Inside a trolley's battery, two rows of cells stand 10 mm apart, and foam pads on the outer walls push the rows toward each other. Three of these pieces, 180 a year, fill that gap and pass the push from row to row without conducting; the cells are 150 mm high and each row is 283.5 mm long, with a hold-down cover resting on top of them. Two insulated tie rods, 10 mm in diameter outside, stand in the gap at ±48.75 mm from the middle of its length and separate the three pieces.

The thickness is settled by the gap, so I cut the piece from 10 mm polypropylene sheet: it insulates, and one layer does the work.

The rods are 97.5 mm apart. Taking off one rod diameter leaves 87.5 mm for the middle piece, and the same length suits the two outer ones. Together they reach over 282.5 mm of the row, so one shape serves all three places, and the rods keep them apart.

The height is 149.5 mm, half a millimetre below the cells, so the cover clamps the cells and not the spacers.

The foam's push is spread, so a frame is enough. A 55 × 88 mm window leaves 16 mm uprights and 31 mm bands at top and bottom, and saves about 44 g a piece. Outside and window corners have 6 mm radii.

The model, in FreeCAD:

```python
"""Row spacer."""

import FreeCAD as App
import Part
from FreeCAD import Vector

CELL = (95, 35, 150)
CELL_ROW_X = 52.5
DIVIDER_H = CELL[2] - 0.5
ROW_GAP = 2 * CELL_ROW_X - CELL[0]
SPACER_L, SPACER_WINDOW = 87.5, (55, 88)  # three fill the gap between the rows, and bear the side pads' push
COVER_R = 6


def rounded_block(length, width):
    block = Part.makeBox(length, width, ROW_GAP, Vector(-length / 2, (DIVIDER_H - width) / 2, 0))
    upright = [e for e in block.Edges if e.BoundBox.ZLength > ROW_GAP / 2]
    return block.makeFillet(COVER_R, upright)


spacer = rounded_block(SPACER_L, DIVIDER_H).cut(rounded_block(*SPACER_WINDOW))

result = spacer
Part.show(result)
```
